Needed: 180 a year of the slanting walls that close a box-shaped corner in the steel base of a motion platform. Each corner has two.

Datum: the middle of the corner's outer face, with y inward and z up from the foot plate.

- The front wall's inner face lies at y = 6, the back wall's at y = 216.
- The outer face must follow a line that starts at x = 145, y = 0 and runs outward at 30° to y.
- A tube, 80 wide, rests on the wall at z = 100, flush with that outer face.
- A pair of leg joints stands above the corner. At worst they press with 38 kN, which all four walls share.
- The wall stands in weather and is painted with the base.

Front and back walls are parallel, 210 mm apart, and this one crosses between them at 30°. Its length is therefore 210 / cos 30° = 242.5 mm, with both ends cut at 30° the same way. Such a parallelogram fits the left of a corner and, turned over, the right, so one piece serves both sides.

It is sawn from 100 x 6 mm flat in S235. The bar's width is the height from foot plate to tube, so no long edge has to be cut.

If one side wall carried everything, the stress would be 38,000 / (242.5 x 6) = 26 MPa. The wall is only 100 mm high and is welded along all its edges, so it won't buckle at that. The tube above lands flush with the outer face, but its edge is rounded to a 5 mm radius, so its flat underside meets only the inner 1 mm of the wall's top. The weld must fill the groove outside that, flush with both faces along the whole seam, or a ledge is left for water.

CAD program (FreeCAD, mm):

```python
"""Corner side, drawn about its own middle, not from the corner's datum: x runs along the wall, z up."""

import math

import FreeCAD as App
import Part
from FreeCAD import Vector

COS30 = math.cos(math.radians(30))

CORNER_D = 222
PLATE_T = 6
SKIRT_H = 100

# length on the centre line and the two mitres
length = (CORNER_D - 2 * PLATE_T) / COS30
start = 30
end = 30

y = PLATE_T / 2
z = -SKIRT_H / 2
start_dx = y * math.tan(math.radians(start))
end_dx = y * math.tan(math.radians(end))

outline = Part.makePolygon([
    Vector(-length / 2 - start_dx, -y, z),
    Vector(length / 2 - end_dx, -y, z),
    Vector(length / 2 + end_dx, y, z),
    Vector(-length / 2 + start_dx, y, z),
    Vector(-length / 2 - start_dx, -y, z),
])
bar = Part.Face(outline).extrude(Vector(0, 0, SKIRT_H))

result = bar
Part.show(result)
```
